- Weather cover over a robot's front electronics; comes off forwards while a loaded plate stays above it. 200 a year.
- Datum: ground at the robot's centre.
- Deck edge, 390 up: ±203 across, 377 ahead, corners at 45° where the two add up to 513.
- Support roof, 478 up: ±132 across, to 272 ahead, corners at 45° where the two add up to 378. The plate's underside is at 481, on a spacer ±112 wide that ends 260 ahead, with 5 mm of foam round it.
- A hatch adjoins 110 ahead. There the support has a 3 mm wall, and ahead of it a 6 mm foam strip under each flank.
- Five sonars look out level, three forward at 0 and ±76, one through each corner. Each needs an arch 42 wide and 21 high, standing at 427. Closed pockets, welded in behind the arches, keep the rain out.
- M4 screws: flanks, 228 ahead, 460 up; nose, ±66, 402 up.
- M5 handle screws: flanks, 162 and 262 ahead, 408 up. Blocks behind take the lift.

Handle loads pass through to the blocks, so the cover is only a skin: 2 mm 5052, laser-cut and bent. Five flat facets follow from the deck's outline and the smaller roof above it. They fold from one blank into a cover 416 wide and 92 high. The nose and corners lean by 45°.

The upper rim is folded inward and its seams are welded and ground. It is 2 mm thick in the 3 mm gap under the plate. Its opening is a U, 231 wide and open to the rear, so the cover slides out forwards round the spacer. The U's edge presses 1.5 mm into the foam, which seals the top without a screw.

On the leaning facets a level arch becomes half an ellipse, so each sonar cut-out is 42 wide and 29.7 up the slope. The laser cuts square to the sheet, and a sill left so has its outer edge at 428.4: seen level, the arch is then 19.6 high, not 21, and rain stands behind the sill. So once the pockets are welded in, the sills are filed level at 427, before painting, which opens the full 21. Screw holes are 4.5 mm, those of the handles 6.6.

The model, in FreeCAD:

```python
"""Front cover."""

import math
import FreeCAD as App
import Part
from FreeCAD import Vector

THIN, THICK = 2, 3  # the two sheet gauges
SEAM = 0.1  # half the root gap of a welded corner
CLEAR = {2.5: 2.9, 3: 3.4, 4: 4.5, 5: 5.5, 6: 6.6, 8: 9}
COVER_X, COVER_Y, COVER_CORNER, COVER_Z, COVER_TOP, SIDE_RUN, STEP_Y = 208, 383, 70, 388, 480, 75, 110
COVER_H = COVER_TOP - COVER_Z
PORT_Z = 427
PORT_PITCH = 76
PORT_R = 21
HANDLE_Y = 212
HANDLE_Z = 408
HANDLE_SPAN = 100
NOSE_SCREW_X, NOSE_SCREW_Z, SIDE_SCREW_Y, SIDE_SCREW_Z = 66, 402, 228, 460
FOAM_T = 6
EDGE_BITE = 1.5
RISER_TOP = COVER_TOP - THIN
SPACER_X, SPACER_Y, SPACER_R, PLATE_SEAL = 112, (122, 260), 12, (5, 4.5)  # the cover's rim slides in round the spacer


def polygon(points):
    return Part.Face(Part.makePolygon(points + points[:1]))


def hole(face, d, depth):
    """A plain hole into a face, given by a point on it and its outward normal."""
    point, normal = face
    return Part.makeCylinder(d / 2, depth, point - normal * depth, normal)


def sides(panel):
    return list(zip(panel, panel[1:] + panel[:1]))


def normal_of(panel):
    return sum((a.cross(b) for a, b in sides(panel)), Vector()).normalize()


def shared(one, other):
    """The indices of the sides along which two panels meet."""
    for i, (a, b) in enumerate(sides(one)):
        along = (b - a).normalize()
        for j, (c, d) in enumerate(sides(other)):
            span = sorted(((c - a).dot(along), (d - a).dot(along)))
            apart = max((c - a).cross(along).Length, (d - a).cross(along).Length)
            if apart < 1e-4 and min(span[1], (b - a).Length) - max(span[0], 0) > 1:
                return i, j
    return None


def folded(panels, t, inside):
    """Sheet metal from the sharp corners of its outer faces, which bulge away from the point inside.
    Each panel is bent from the first earlier one that it shares an edge with; other shared edges are left as seams to weld."""
    radius = t
    panels = [[Vector(*p) for p in panel] for panel in panels]
    for panel in panels:
        if normal_of(panel).dot(Vector(*inside) - panel[0]) > 0:
            panel.reverse()

    setbacks, bends = [[0] * len(panel) for panel in panels], []
    for k in range(1, len(panels)):
        neighbours = [n for n in range(k) if shared(panels[n], panels[k])]
        for n in neighbours:
            i, j = shared(panels[n], panels[k])
            angle = normal_of(panels[n]).getAngle(normal_of(panels[k]))
            lean = math.tan(angle / 2)
            if n == neighbours[0]:
                setback = (radius + t) * lean
                bends.append((n, i, k, j, math.degrees(angle)))
            else:
                setback = t * lean + SEAM
            setbacks[n][i] = setbacks[k][j] = setback

    trimmed, solids = [], []
    for panel, back in zip(panels, setbacks):
        up = normal_of(panel)
        lines = []
        for (a, b), s in zip(sides(panel), back):
            along = (b - a).normalize()
            lines.append((a + up.cross(along) * s, along))
        corners = []
        for (p, u), (q, v) in zip(lines[-1:] + lines, lines):
            corners.append(p + u * ((q - p).cross(v).dot(up) / u.cross(v).dot(up)))
        trimmed.append(corners)
        solids.append(polygon(corners).extrude(up * -t))

    for n, i, k, j, angle in bends:
        (a, b), up = sides(trimmed[n])[i], normal_of(panels[n])
        along = (b - a).normalize()
        span = sorted((p - a).dot(along) for p in sides(trimmed[k])[j])
        p, q = a + along * max(span[0], 0), a + along * min(span[1], (b - a).Length)
        section = polygon([p, q, q - up * t, p - up * t])
        solids.append(section.revolve(p - up * (radius + t), along, angle))
    return solids[0].multiFuse(solids[1:], 1e-5).removeSplitter()


def flipped(panel):
    return [(-x, y, z) for x, y, z in panel]


def side_x(z, depth=0):
    """Half the covers' width at a height, at a depth under their skin."""
    return COVER_X - (z - COVER_Z) * SIDE_RUN / COVER_H - depth * math.hypot(SIDE_RUN, COVER_H) / COVER_H


def end_y(z, depth=0):
    return COVER_Y - (z - COVER_Z) - depth * math.sqrt(2)


def cover_corners(z, depth=0):
    """The two corners of a cover's section on its +x side."""
    diagonal = COVER_X + COVER_Y - COVER_CORNER - (z - COVER_Z) * math.sqrt(2) - 2 * depth
    return [(side_x(z, depth), diagonal - side_x(z, depth)), (diagonal - end_y(z, depth), end_y(z, depth))]


def side_face(way, y, z):
    """The outer face of a cover's flank, at (y, z)."""
    return Vector(way * side_x(z), y, z), Vector(way * COVER_H, 0, SIDE_RUN).normalize()


def end_face(x, z):
    return Vector(x, end_y(z), z), Vector(0, 1, 1).normalize()


def port_planes():
    """Each sonar pocket, where its floor meets the inside of the skin: the point, and the level direction looking outward."""
    (x0, y0), (x1, y1) = cover_corners(PORT_Z, THIN)
    straight = [(Vector(k * PORT_PITCH, y1, PORT_Z), Vector(0, 1, 0)) for k in (-1, 0, 1)]
    return straight + [(Vector(way * (x0 + x1) / 2, (y0 + y1) / 2, PORT_Z), Vector(way, 1, 0).normalize()) for way in (-1, 1)]


def spacer_notch(grown):
    """Grown, it reaches back to the hatch."""
    x, y = SPACER_X + grown, SPACER_Y[1] + grown
    notch = Part.makeBox(2 * x, y - STEP_Y, THIN, Vector(-x, STEP_Y, RISER_TOP))
    corners = [e for e in notch.Edges if abs(e.Length - THIN) < 1e-6 and abs(e.CenterOfMass.y - y) < 1e-6]
    return notch.makeFillet(SPACER_R + grown, corners)


def port_arch():
    """The opening of a port in the plane of the sheet, y up the slope."""
    ellipse = Part.Ellipse(Vector(0, PORT_R * math.sqrt(2), 0), Vector(-PORT_R, 0, 0), Vector(0, 0, 0))
    arc = Part.ArcOfEllipse(ellipse, -math.pi / 2, math.pi / 2).toShape()
    legs = Part.makePolygon([
        Vector(-PORT_R, 0, 0),
        Vector(-PORT_R, -2 * THIN, 0),
        Vector(PORT_R, -2 * THIN, 0),
        Vector(PORT_R, 0, 0),
    ])
    return Part.Face(Part.Wire([arc] + legs.Edges)).extrude(Vector(0, 0, THIN))


def cover():
    """Five facets folded from one blank; the rim is folded over and welded to them. It slides off along y, from under the top plate."""
    (a, b), (c, d) = [[(*p, z) for p in cover_corners(z)] for z in (COVER_Z, COVER_TOP)]
    corner, flank = [a, b, d, c], [(a[0], STEP_Y, COVER_Z), a, c, (c[0], STEP_Y, COVER_TOP)]
    top = [(c[0], STEP_Y + THICK + FOAM_T - EDGE_BITE, COVER_TOP), c, d]  # the rim's ends press into the flank seals
    body = folded([[b, d, *flipped([d, b])], corner, flipped(corner), flank, flipped(flank), top + flipped(top)[::-1]], THIN, (0, 0, 0))
    body = body.cut(spacer_notch(PLATE_SEAL[0] - EDGE_BITE))

    above_sill = Part.makeBox(2 * COVER_X, COVER_Y, COVER_H, Vector(-COVER_X, 0, PORT_Z))
    for origin, outward in port_planes():
        z_dir = (outward + Vector(0, 0, 1)).normalize()
        x_dir = Vector(0, 0, 1).cross(outward)
        placement = App.Placement(origin, App.Rotation(x_dir, z_dir.cross(x_dir), z_dir, "ZXY"))
        # Cut square to the sheet, but for the sill, which is filed level with the pocket's floor
        body = body.cut(port_arch().transformed(placement.toMatrix()).common(above_sill))

    for way in (-1, 1):
        for y in (HANDLE_Y - HANDLE_SPAN / 2, HANDLE_Y + HANDLE_SPAN / 2):
            body = body.cut(hole(side_face(way, y, HANDLE_Z), CLEAR[6], THIN))
        body = body.cut(hole(side_face(way, SIDE_SCREW_Y, SIDE_SCREW_Z), CLEAR[4], THIN))
        body = body.cut(hole(end_face(way * NOSE_SCREW_X, NOSE_SCREW_Z), CLEAR[4], THIN))
    return body


result = cover()
Part.show(result)
```
